- A basket that keeps leaves and lumps out of a 70 L spray tank while it is filled from a hose or can. It stays in the neck under the cap and lifts out by hand for rinsing.
- Datum: the neck's flat top, z = 0, on its axis. The bore is 182 mm.
- The screwed cap leaves 2.1 mm above the neck's top outside 178 mm diameter. Inside 171 mm its plate comes down to z = 0.
- The cap's seal presses on the neck from 191 mm diameter outward and must not be lifted.
- The tank's sloping floor comes up to 140 mm below the neck's top on the outboard side.
- Must pass at least 70 L/min, brim-full at most, until the tank's liquid stands 50 mm below the neck's top. Air leaves by another neck.
- Fertiliser and pesticide mixes, sunlight when open. 8,000 a year.

PP withstands the spray mixes, and injection moulding forms the slots with the basket. The basket hangs by a 1.6 mm lip of 189 mm diameter. That fits under the cap's 2.1 mm gap and stays inside the seal.

It is 125 mm deep and tapers from 181 mm at the neck to 108 mm at the floor. The taper lets baskets stack and draws easily from the tool. Walls are about 1.3 mm.

The floor has fifteen slots, 2 mm wide, 6 mm apart. They open in the direction of draw, so no slides are needed. The 24 upright slots in the sides need none either: the walls lean 17°, so core and cavity meet through them. The floor's open area is 2,370 mm². Brim-full, liquid leaves through it at about 0.6 × √(2 × 9.81 × 0.125) = 0.94 m/s, which gives 134 L/min. Near the end the head is only 50 mm and the floor's flow about 85 L/min.

One leaf 45 mm across shuts over a fifth of that area and leaves about 66 L/min, so the floor alone would miss the 70 L/min once it has caught a leaf. That is why the sides have slots too, 2 mm wide, from 30 to 110 mm below the neck's top. Even with the floor covered, the lowest 60 mm of them give 24 × 2 × 60 = 2,880 mm², which passes 103 L/min at 50 mm head.

The basket itself gives the fingers no hold: its lip lies flat on the neck's top, and the wall inside is smooth. It is lifted by a 1.5 mm PP cord, 173 mm between its knots, tied across it through two opposite holes. These are 2 mm wide, from 20 to 26 mm below the neck's top, and the knots have 5 mm of room between wall and bore. A 4 mm bar parts each hole from the side slot below it, or the cord would slide down into the liquid. On the bars it hangs under the cap and at most 48 mm below the neck's top, above the liquid, and is tied in at assembly, so that the baskets still stack until then.

CAD program (build123d, mm):

```python
"""Strainer. The basket in each neck."""

import math
from build123d import *

Z = Vector(0, 0, 1)
CUT = Mode.SUBTRACT
FILL_BORE = 182


def at_z(z):
    return Plane.XY.offset(z)


def outline(points, plane=Plane.XY):
    """A closed sketch through (u, v) corners; a third number rounds that corner."""
    with BuildSketch(plane) as sketch:
        Polygon(*[p[:2] for p in points], align=None)
        for u, v, radius in (p for p in points if len(p) > 2 and p[2] > 0):
            fillet(sketch.vertices().sort_by_distance((u, v, 0))[0], radius)
    return sketch.sketch


def rect(u0, u1, v0, v1, radius=0, plane=Plane.XY):
    return outline([(u0, v0, radius), (u1, v0, radius), (u1, v1, radius), (u0, v1, radius)], plane)


def pad(sketch, reach, angle=0.0, both=False, mode=Mode.ADD):
    """Extrudes a sketch by the vector reach, to one side or both; its sides lean in by the draft angle."""
    solids = []
    for face in [f for s in (sketch if isinstance(sketch, list) else [sketch]) for f in s.faces()]:
        for way in (reach, -reach) if both else (reach,):
            solid = Solid.extrude(face, way)
            if angle:
                sides = [f for f in solid.faces() if abs(f.normal_at().dot(way.normalized())) < 1e-4]
                solid = solid.draft(sides, Plane(face.center(), z_dir=way), angle)
            solids.append(solid)
    add(solids, mode=mode)


def turned(points, at=(0, 0, 0), along=Z, mode=Mode.ADD):
    """Revolves an outline of (radius, height) corners about an axis."""
    axis = Plane(at, z_dir=along)
    revolve(outline(points, Plane(at, x_dir=axis.x_dir, z_dir=-axis.y_dir)), Axis(at, along), mode=mode)


STRAINER_DEPTH = 125

r = FILL_BORE / 2
with BuildPart() as part:
    turned([(0, -STRAINER_DEPTH), (54, -STRAINER_DEPTH, 3), (r - 0.6, -4), (r - 0.3, 0), (r + 3.5, 0), (r + 3.4, 1.6), (r - 1.6, 1.6), (r - 1.9, -3.8), (53.1, 1.3 - STRAINER_DEPTH, 2), (0, 1.3 - STRAINER_DEPTH)])
    pad([rect(x - 1, x + 1, -math.sqrt(48 ** 2 - x ** 2), math.sqrt(48 ** 2 - x ** 2), 0, at_z(-STRAINER_DEPTH)) for x in range(-42, 43, 6)], Z * 2, -3, mode=CUT)
    for count, foot, top in ((24, -110, -30), (2, -26, -20)):  # side slots, and above two of them the holes for the lifting cord, which is left off
        x = r + 0.3 * foot  # the wall leans out by 0.3 per mm of height; the slots widen outward, for draft
        with PolarLocations(0, count):
            pad(outline([(x - 2, -0.9), (x + 2, -1.2), (x + 2, 1.2), (x - 2, 0.9)], at_z(foot)), Vector(0.3, 0, 1) * (top - foot), mode=CUT)

result = part.part
```
